A benchtop centrifuge needs 300 rotor bodies a year, each holding 24 tubes (17 mm across, 120 long, 25 g, caps 23.5 × 11, 30° tips ending 5 wide) leaning 25 to 45° with equal force at every tip, at 9,000 rpm in a 285 mm chamber. Heights from the shaft's end: its 15° cones run from 36.5 mm at −34 to 27.7 at −17.5, and from 27.7 at −6 to the end; 6 × 3 magnets face down at −39.3, 38 mm out, at 15, 75, 195 and 255°; an M8 screw's 23 mm flange clamps with 5.9 kN at +7, over a 20 mm spring pressed to 1.25, under a 26 mm ring at +19. The knob's M36 × 1.5 thread spans +27.5 to +33, and the lid, with a 44 mm sleeve down to +28 and a 2 mm O-ring in it as hub seal at +32.7, lands at +48.5, its 182.7 mm edge reaching 0.75 mm lower to squeeze a 3 mm O-ring.

Strength for its weight decides the material: 7075-T6, turned from billet, because forging dies do not pay for 300 and a casting's pores would start fatigue cracks. One row of 24 caps would make the body too wide, so there are two staggered rows of 12. The outer row leans 30° and the inner 40°, which brings all tips to 124 mm radius.

Cavities are 17.3 mm in bore, drilled, reamed and lapped, with a smooth cone behind each tip. The 30° flank runs parallel to the outer bores and leaves 3.2 mm of wall. A 25 mm recess underneath takes out about 2 kg.

In the hub, both cones are cut in one chucking. A 6 mm web takes the screw, with a nest 1.25 mm deep, so the flange lands just as the spring is pressed to height. A 43.9 mm boss centres the lid's sleeve. Inside the 183 mm lip, a groove 3.2 mm deep holds the O-ring. The body is balanced, then anodised.

The part in CadQuery (millimetres):

```python
"""Rotor. Heights count from its foot; the shaft's end is at 53.5."""

import math
import cadquery as cq


def sin(angle):
    return math.sin(math.radians(angle))


def cos(angle):
    return math.cos(math.radians(angle))


def tan(angle):
    return math.tan(math.radians(angle))


EDGE_R = 0.5  # on edges that are only broken
BODY_D, BODY_H, NECK_D, NECK_Z, FLANK_ANGLE = 259, 105, 188, 80, 30
FOOT_R, SHOULDER_R, NECK_R, LIP_R = 7, 12, 15, 0.8
TOE_D, RECESS_Z, RECESS_ANGLE, RECESS_R = 240, 25, 35, 10
HUB_D, HUB_Z, HUB_R = 95, 14, 5
LIP_D, RIM_Z = 183, 102
SEAL_GROOVE_D, SEAL_GROOVE_H = 176, 3.2
CREASE_D, CREASE_Z, FLOOR_Z = 124, 91, 77
BOSS_D, BOSS_Z, BOSS_EDGE_R, BOSS_ROOT_R = 43.9, 89.5, 1.5, 2  # it centres the lid, and its round edge leads the hub seal on
PLACES = 12
OUTER_ANGLE, OUTER_CIRCLE_D = 30, 142
INNER_ANGLE, INNER_CIRCLE_D = 40, 112
CAVITY_D, CAVITY_DEPTH, MOUTH_D, MOUTH_DEPTH = 17.3, 106, 17.8, 4
CONE_ANGLE, TIP_D, DRILL_POINT = 15, 5, 118  # a smooth cone, which backs the tube's whole tip
MOUTH_CHAMFER = 0.5  # leads the tube in
PILOT_D, PILOT_Z = 38.5, 86.5
THREAD_D = 36
RELIEF_D, RELIEF_W, SOCKET_Z = 36.6, 2.5, 79.5
WELL_D = 26
WELL_GROOVE_D, WELL_GROOVE_W, WELL_GROOVE_Z = 27.2, 1.3, 72.5  # to DIN 472 26 x 1.2; one narrow groove above the screw's travel
GUIDE_AF, GUIDE_FLATS, GUIDE_Z, FUNNEL_Z = 23.5, 12, 69.5, 71
CHIP_ROOM_D, CHIP_ROOM_W = 28.5, 2
WEB_Z, WEB_HOLE_D, WEB_R = 60.5, 10, 0.8
ENTRY_D, SEAT_D, SEAT_ANGLE = 37.5, 36.5, 15
SEAT_Z, WAIST_Z, NOSE_Z, NOSE_TOP_Z = 19.5, 36, 47.5, 54.5
MAGNET_D, MAGNET_H, MAGNET_CIRCLE_D, MAGNET_ANGLES = 6, 3, 76, (15, 75, 195, 255)  # the rotor's code, in balanced pairs
POCKET_D, POCKET_H = MAGNET_D + 0.2, MAGNET_H + 0.2  # room for an epoxy that bears 150 C
DISC_D = 20
NEST_D, NEST_H = DISC_D + 0.6, 1.25  # the flange lands on the web when the spring in its nest has gone two thirds of its way
SHOULDER_Z = NECK_Z - (BODY_D - NECK_D) / 2 / tan(FLANK_ANGLE)
RECESS_D = TOE_D - 2 * RECESS_Z / tan(RECESS_ANGLE)
BOWL_D = CREASE_D + 2 * (RIM_Z - CREASE_Z) / tan(OUTER_ANGLE)
FLOOR_D = CREASE_D - 2 * (CREASE_Z - FLOOR_Z) / tan(INNER_ANGLE)
WAIST_D = SEAT_D - 2 * (WAIST_Z - SEAT_Z) * tan(SEAT_ANGLE)
NOSE_D = WAIST_D - 2 * (NOSE_TOP_Z - NOSE_Z) * tan(SEAT_ANGLE)
BORE_DEPTH = CAVITY_DEPTH - (CAVITY_D - TIP_D) / 2 / tan(CONE_ANGLE)
COUNTERSINK_D = MOUTH_D + 2 * (1 + MOUTH_CHAMFER)  # 1 above the face of the bowl
ROWS = [(OUTER_CIRCLE_D / 2, OUTER_ANGLE, 0), (INNER_CIRCLE_D / 2, INNER_ANGLE, 180 / PLACES)]
CAVITIES = [(radius, lean, offset + k * 360 / PLACES) for radius, lean, offset in ROWS for k in range(PLACES)]
MAGNET_PLACES = [(MAGNET_CIRCLE_D / 2 * cos(angle), MAGNET_CIRCLE_D / 2 * sin(angle)) for angle in MAGNET_ANGLES]
HUB = [(HUB_D / 2, HUB_Z, EDGE_R), (HUB_D / 2, RECESS_Z, HUB_R)]
RECESS = [(RECESS_D / 2, RECESS_Z, RECESS_R), (TOE_D / 2, 0, FOOT_R)]
FOOT = [(BODY_D / 2, 0, FOOT_R)]
FLANK = [(BODY_D / 2, SHOULDER_Z, SHOULDER_R), (NECK_D / 2, NECK_Z, NECK_R), (NECK_D / 2, BODY_H, LIP_R)]
BOWL = [(LIP_D / 2, BODY_H, LIP_R), (LIP_D / 2, RIM_Z), (BOWL_D / 2, RIM_Z), (CREASE_D / 2, CREASE_Z), (FLOOR_D / 2, FLOOR_Z)]
BOSS = [(BOSS_D / 2, FLOOR_Z, BOSS_ROOT_R), (BOSS_D / 2, BOSS_Z, BOSS_EDGE_R)]
PILOT = [(PILOT_D / 2, BOSS_Z, EDGE_R), (PILOT_D / 2, PILOT_Z)]
SOCKET = [(THREAD_D / 2, PILOT_Z), (THREAD_D / 2, SOCKET_Z)]
WELL = [(WELL_D / 2, SOCKET_Z, EDGE_R), (WELL_D / 2, FUNNEL_Z), (GUIDE_AF / 2, GUIDE_Z), (GUIDE_AF / 2, WEB_Z),
        (NEST_D / 2, WEB_Z), (NEST_D / 2, WEB_Z - NEST_H), (WEB_HOLE_D / 2, WEB_Z - NEST_H)]
SEAT = [(WEB_HOLE_D / 2, NOSE_TOP_Z), (NOSE_D / 2, NOSE_TOP_Z, WEB_R), (WAIST_D / 2, NOSE_Z),
        (WAIST_D / 2, WAIST_Z), (SEAT_D / 2, SEAT_Z), (ENTRY_D / 2, SEAT_Z), (ENTRY_D / 2, HUB_Z, EDGE_R)]
CAVITY = [(0, 1), (COUNTERSINK_D / 2, 1), (MOUTH_D / 2, -MOUTH_CHAMFER), (MOUTH_D / 2, -MOUTH_DEPTH),
          (CAVITY_D / 2, -MOUTH_DEPTH - (MOUTH_D - CAVITY_D) / 2 / tan(DRILL_POINT / 2)), (CAVITY_D / 2, -BORE_DEPTH),
          (TIP_D / 2, -CAVITY_DEPTH), (0, -CAVITY_DEPTH - TIP_D / 2 / tan(DRILL_POINT / 2))]


def half_section(corners):
    """A closed outline in the XZ plane, with its corners rounded."""
    outline = cq.Sketch().polygon([corner[:2] for corner in corners + corners[:1]])
    for r, z, radius in (corner for corner in corners if len(corner) == 3):
        outline.reset().vertices(cq.selectors.NearestToPointSelector((r, z, 0))).fillet(radius)
    return cq.Workplane("XZ").placeSketch(outline.reset())


def disc(diameter, z, width):
    """A disc about the axis, from z upward."""
    return cq.Workplane("XY", origin=(0, 0, z)).circle(diameter / 2).extrude(width)


def mouth(radius, lean, turn):
    """The mouth of a cavity on its face of the bowl, with z along the tube."""
    return (
        cq.Location((0, 0, 0), (0, 0, 1), turn)
        * cq.Location((radius, 0, CREASE_Z + (radius - CREASE_D / 2) * tan(lean)))
        * cq.Location((0, 0, 0), (0, 1, 0), -lean)
    )


cavity = half_section(CAVITY).revolve(360, (0, 0), (0, 1)).val()
seal_groove = disc(LIP_D, RIM_Z - SEAL_GROOVE_H, SEAL_GROOVE_H).cut(
    disc(SEAL_GROOVE_D, RIM_Z - SEAL_GROOVE_H, SEAL_GROOVE_H)
)
guide = (
    cq.Workplane("XY", origin=(0, 0, WEB_Z))
    .polygon(GUIDE_FLATS, GUIDE_AF / cos(180 / GUIDE_FLATS))
    .extrude(FUNNEL_Z - WEB_Z)
)
pockets = (
    cq.Workplane("XY", origin=(0, 0, HUB_Z))
    .pushPoints(MAGNET_PLACES)
    .circle(POCKET_D / 2)
    .extrude(POCKET_H)
)

rotor = (
    half_section(HUB + RECESS + FOOT + FLANK + BOWL + BOSS + PILOT + SOCKET + WELL + SEAT)
    .revolve(360, (0, 0), (0, 1))
    .cut(seal_groove)
    .cut(disc(RELIEF_D, SOCKET_Z, RELIEF_W))
    .cut(disc(WELL_GROOVE_D, WELL_GROOVE_Z, WELL_GROOVE_W))
    .cut(disc(CHIP_ROOM_D, WEB_Z, CHIP_ROOM_W))
    .cut(guide)
    .cut(pockets)
    .cut(cq.Compound.makeCompound([cavity.moved(mouth(*place)) for place in CAVITIES]))
)

result = rotor
```
